Behind this small cover at a robot's rear left corner is the network socket that a fitter plugs into, so it has to come off and go back by hand, without tools, and must not rattle loose over floor joints. Measured left from the robot's centreline and up from the floor, the opening runs from 120 to 179 mm and from 49 to 327 mm, with its upper outer corner rounded to 4 mm, and the outer face continues its neighbours' bow of about 457 mm radius, standing 28 mm behind an upright steel plane at the inner edge and 8 mm at the outer, some 4 mm less at the foot. That plane is 3 mm steel, at 122 to 158 left between heights 258 and 350 and at 86 to 169 left between 110 and 250, with slots 11.3 wide and 10.3 high at (140, 310) and (148, 146); the socket, 17 mm across, projects 3 mm at (148, 180), and 1,000 covers are needed a year. The skin on the opening's inner side is held by magnets too, and pulls off by hand from a notch at its foot.

Tool-free removal and steel behind the cover point to magnets. They hold well against a straight pull but slide easily, so the cover's weight goes to pegs instead.

It is injection moulded in PC-ABS, which forms pegs and magnet seats in one piece with the bowed 3 mm face. The cover measures 57 × 276 mm and leaves a 1 mm gap all round. That gap admits no finger, so the skin on the inner side comes off first; fingers then reach into the 25 mm behind the cover's inner edge and pull.

Two tubular pegs, about 10 mm across, enter the slots. With both slots lying flat, they would have 0.3 mm of play in height and 1.3 mm sideways. Their tips taper to 8.6 mm and reach 8 mm past the steel's face, so they find the slots by feel.

That play would suit pegs side by side, but these stand 164 mm apart in height. Shrinkage 0.2 % off the mould maker's figure moves them by 0.33 mm, so they could bind, and sideways the foot could swing 1.4 mm, more than its 1 mm gap. The designer of the lower steel piece is therefore asked to turn its slot upright, 10.3 mm wide and 11.3 mm high, which the round peg fits as it is. The upper peg then sets the height, and the lower one steadies the foot, which swings 0.6 mm at most.

Two bosses seat 15 × 5 mm magnets against the steel, at heights 285 and 120 mm. The seats are at least 0.1 mm wider than the magnets, which are glued in, or they would stay on the steel. The bosses are far enough apart to keep both ends from lifting, and the socket lies free between them. Pegs and bosses are hollow, and where they meet the 3 mm face their walls are at most 1.8 mm thick. Walls of 2.0 and 2.4 mm would be sturdier, but above about 60 % of the face's thickness they would leave sink marks on its outside. The price is a rim of only 0.65 mm at the pegs' tips and about 1 mm round the magnets; the weight rests on the pegs farther back, where they are 1.4 mm thick.

The part in CadQuery (millimetres):

```python
"""Service cover, drawn in its place on the robot: x runs right from the centreline, so distances to the left are negative;
y runs forward, with the steel plane at -305; z runs up from the floor."""

import cadquery as cq

SKIN, SEAM = 3, 1
CREASE_Y, CORNER_X, CORNER_R, END_SAG = 228, 187, 40, 40
NOSE_SET, NOSE_CORNER_X, NOSE_R, NOSE_SAG = 30, 195, 100, 43  # the robot's front end, which this cover doesn't touch
FLANK = [(30, 345, 232, 238, 232), (230, 349.5, 238, 247, 234), (364, 347.5, 236, 237, 226)]  # z, half length; half widths at rear crease, waist, front crease
HEM_Z = 50
DOOR_TOP, DOOR_X, SERVICE_X = 326, 178, -120
MAGNET_D, MAGNET_H, STRIKE_Y = 15, 5, 305
PEG_D = 10
PEG_L = 8
PEG_Z = 310
SHEET = 3
THICK = 6
SHELF_Z = 255
CASTER_H = 100
BULKHEAD_Z = CASTER_H + THICK
MID_Z = (BULKHEAD_Z + SHELF_Z) / 2
SOCKET_X = 148
END_STRIKE = 140

# x, z on the steel plane
SERVICE_MAGNETS = [(-SOCKET_X, 285), (-SOCKET_X, 120)]
BRACKET_PEG = (-END_STRIKE, PEG_Z)
POST_PEG = (-SOCKET_X, 2 * MID_Z - 215)  # turned over, it lies 146 high
SERVICE_PEGS = [BRACKET_PEG, POST_PEG]


def turned(profile, row):
    """Revolves a profile of (diameter, z) about each spot of a row, with z running aft from the steel plane."""
    solid = (
        cq.Workplane("XZ")
        .polyline([(d / 2, z) for d, z in profile])
        .close()
        .revolve(360, (0, 0, 0), (0, 1, 0))
        .val()
    )
    return (
        cq.Workplane("XZ", origin=(0, -STRIKE_Y, 0))
        .pushPoints(row)
        .eachpoint(lambda loc: solid.moved(loc), True)
    )


def plan(z, length, rear, waist, front, inset):
    """The body's outline at one height: bowed ends and sides, and a facet at each corner."""
    nose = length - NOSE_SET
    wire = (
        cq.Workplane("XY", origin=(0, 0, z))
        .moveTo(-CORNER_X, END_SAG - length)
        .threePointArc((0, -length), (CORNER_X, END_SAG - length))
        .lineTo(rear, -CREASE_Y)
        .threePointArc((waist, 0), (front, CREASE_Y))
        .lineTo(NOSE_CORNER_X, nose - NOSE_SAG)
        .threePointArc((0, nose), (-NOSE_CORNER_X, nose - NOSE_SAG))
        .lineTo(-front, CREASE_Y)
        .threePointArc((-waist, 0), (-rear, -CREASE_Y))
        .close()
        .val()
    )
    face = cq.Face.makeFromWires(wire)
    for way, radius in ((-1, CORNER_R), (1, NOSE_R)):
        face = face.fillet2D(radius, [v for v in face.Vertices() if way * v.Y > CREASE_Y + 1])
    section = face.outerWire()
    return section.offset2D(-inset, "intersection")[0] if inset else section


def body(wall=0):
    """The outer body up to the shoulder, or with a wall the room inside it."""
    return cq.Workplane(obj=cq.Solid.makeLoft([plan(*row, wall) for row in FLANK]))


def magnet_bosses(row):
    """Tubular bosses, one at each magnet."""
    seat = MAGNET_D + 0.1
    return turned([(seat + 0.1, 0), (seat + 2, 0), (seat + 3, 50), (seat - 1.8, 50), (seat - 0.8, MAGNET_H), (seat, MAGNET_H)], row)  # at most 1.8 thick at the face, against sink marks


def pegs(row):
    """Tubular pegs with a tapered tip, one at each slot."""
    return turned([(7.3, -PEG_L), (PEG_D - 1.4, -PEG_L), (PEG_D - 0.1, -SHEET - 1), (PEG_D + 1, 50), (6.3, 50)], row)  # likewise


# The part of the outer body that the cover takes up
start = CREASE_Y + SEAM / 2
outside = (
    cq.Workplane("XZ", origin=(0, -start, 0))
    .moveTo(-DOOR_X, HEM_Z)
    .rect(SERVICE_X - SEAM + DOOR_X, DOOR_TOP - HEM_Z, centered=False)
    .extrude(360 - start)
    .edges("|Y").edges("<X").edges(">Z")
    .fillet(3)
    .intersect(body())
)

# The room inside, with the bosses and pegs left standing in it
room = body(SKIN).cut(magnet_bosses(SERVICE_MAGNETS)).cut(pegs(SERVICE_PEGS))

result = outside.cut(room)
```
